- Two of these, one 26 mm above the other, carry a mower's floating cutting deck and keep it level.
- Datum: the axis of the chassis pins, on the mower's centre line.
- Chassis pins: 5 mm in diameter, at 64 mm left and right, in forks 8.2 mm wide.
- Deck pins: the same, 95 mm behind.
- A round cam, 53 mm across, stands upright on the centre line between the two sides, its axis 62 mm behind the datum. The part must pass it.
- It swings through about 27°.
- When one side of the deck's guard strikes a stump, a side of the lower one is pulled with up to 270 N, and a side of the upper one pushed with up to 210 N.
- Wet cuttings, no grease.
- 40,000 a year.

Both sides have to swing together or the deck would twist, so one moulding joins two links with a cross bar. The bar lies near the chassis pins, its rear edge 28 mm behind them. The cam's front is at 35.5 mm, so it passes with 7 mm to spare. Toward the links the bar widens into gussets.

Push decides the links' section. At 4.2 × 10 mm and 95 mm long, in glass-filled nylon of about 6,000 N/mm² stiffness, a link buckles near 360 N, against 210 N. In pull, 270 N makes only 7 N/mm².

The eyes are 11 mm across and 7.4 mm wide, which leaves 0.8 mm in the fork. Pin pressure is 270 / (5 × 7.4) = 7 N/mm², low enough to run dry. The holes are 5.2 mm, so grit doesn't seize them.

CAD program (CadQuery, mm):

```python
"""Arm. Two links on a cross bar, about the axis of the chassis pins."""

import cadquery as cq

SIDES = (1, -1)
ARM_X = 64
ARM_L = 95
ARM_W = 7.4
EYE_R = 5.5
PIN_D = 5
EYE_PLAY = 0.2

links = (
    cq.Workplane("XY")
    .pushPoints([(s * ARM_X, ARM_L / 2) for s in SIDES])
    .rect(4.2, ARM_L - 4)
    .extrude(EYE_R - 0.5, both=True, taper=2)
)
web = (
    cq.Workplane("XY")
    .polyline([
        (-ARM_X, 18), (ARM_X, 18), (ARM_X, 42), (ARM_X - 5, 42),
        (44, 28), (-44, 28), (5 - ARM_X, 42), (-ARM_X, 42),
    ])
    .close()
    .extrude(1.5, both=True, taper=1)
)
bar = cq.Workplane("XY").center(0, 23).rect(2 * ARM_X, 3).extrude(4, both=True, taper=2)
arm = links.union(web).union(bar)

eyes = [(0, 0), (ARM_L, 0)]
for s in SIDES:
    arm = arm.union(
        cq.Workplane("YZ", origin=(s * ARM_X - ARM_W / 2, 0, 0))
        .pushPoints(eyes)
        .circle(EYE_R)
        .extrude(ARM_W)
    )
    arm = arm.cut(
        cq.Workplane("YZ", origin=(s * ARM_X - 5, 0, 0))
        .pushPoints(eyes)
        .circle((PIN_D + EYE_PLAY) / 2)
        .extrude(10)
    )

result = arm
```
